Design the shaft on which a gimbal's camera rolls. Datum is the front face of the front bearing; plus is backwards. Two 6801 bearings (12 x 21 x 5 mm) lie at 0 to 5 and 24 to 29 mm, with a spacer between their inner rings and a ring nut M12 x 0.75 behind them. A rotor of 10 mm bore lies at 33 to 45 mm and a 10 mm ring magnet at 45 to 47 mm.

In front, the shaft carries an 8 mm thick bar whose rear face lies at -5 mm. The bar has a slot 10.05 mm wide, along which it is shifted for balance, and takes four M3 screws at 3.5 mm along and 9 mm across from the axis. Six fine wires run through the shaft and twist as it turns. About 2.3 kg hangs 113 mm ahead of the front bearing; allow 3 g. Yearly need: 200.

The camera hangs well ahead of the bearings, so bending decides: 2.3 x 9.81 x 3 x 0.113 = 7.7 N m. All seats are turned from one bar of 303 stainless, since any error between them would show as wobble.

A 7 mm bore gives the wires room to twist. The 12 mm journal round it has a section modulus of 150 mm³, so the stress is 51 MPa, far below yield. The journal is 0.008 mm over size, for a light press in the bearings.

In front, a 25 mm flange, 4 mm thick, has four M3 threads for the bar. A 9.96 mm pilot goes right through the bar's 8 mm and guides it as it is shifted. Behind the flange a 14 mm shoulder touches only the inner ring.

At the back, the M12 thread ends where the shaft steps down to 9.96 mm for rotor and magnet, which are bonded on.

The model, in build123d:

```python
"""Roll shaft. z runs backwards; the front face of the front bearing, the brief's datum, lies at z = -16."""

from build123d import *

STATOR_Z = 17
ROTOR_BORE = 10
DRIVE_BEARING = (12, 14.9, 21, 5)
PRESS = 0.008  # interference of the bearings' rings
ROLL_REACH = 16  # the front bearing's face lies so far ahead of z = 0, to part the bearings under the overhung camera
JOURNAL_R = (DRIVE_BEARING[0] + PRESS) / 2
FLANGE_D = 25
FLANGE_FACE = -5
PILOT_D = 10
SHAFT_BORE = 7
BAR_T = 8
ROLL_FLANGE_SCREWS = [(x, y) for x in (-3.5, 3.5) for y in (-9, 9)]
ADD = Mode.ADD
CUT = Mode.SUBTRACT
Z = Vector(0, 0, 1)
STANDING = (Align.CENTER, Align.CENTER, Align.MIN)


def level(points, z):
    return [(x, y, z) for x, y in points]


def outline(points, plane=Plane.XY):
    with BuildSketch(plane) as sketch:
        Polygon(*[p[:2] for p in points], align=None)
        for u, v, size in (p for p in points if len(p) > 2 and p[2]):
            corner = sketch.vertices().sort_by_distance((u, v, 0))[0]
            if size > 0:
                fillet(corner, size)
            else:
                chamfer(corner, -size)
    return sketch.sketch


def turned(profile, mode=ADD):
    revolve(outline(profile, Plane.XZ), Axis.Z, mode=mode)


def boss(d, length, places, along=Z, mode=ADD):
    with Locations(*[Plane(p, z_dir=along) for p in places]):
        Cylinder(d / 2, length, align=STANDING, mode=mode)


def drilled(d, depth, places, along=Z):
    boss(d, depth, places, along, CUT)


def shaft_profile(reach=0, pilot=2):
    face = FLANGE_FACE - reach
    return [(SHAFT_BORE / 2, face - pilot, -0.5), (PILOT_D / 2 - 0.02, face - pilot, -0.4), (PILOT_D / 2 - 0.02, face), (FLANGE_D / 2, face, -0.3), (FLANGE_D / 2, -1 - reach, -0.3), (7, -1 - reach), (7, -reach),
            (JOURNAL_R, -reach), (JOURNAL_R, STATOR_Z, -0.5), (ROTOR_BORE / 2 - 0.02, STATOR_Z), (ROTOR_BORE / 2 - 0.02, 31, -0.4), (SHAFT_BORE / 2, 31)]


with BuildPart() as shaft:
    turned(shaft_profile(ROLL_REACH, BAR_T))
    drilled(3, 4, level(ROLL_FLANGE_SCREWS, FLANGE_FACE - ROLL_REACH))

result = shaft.part
```
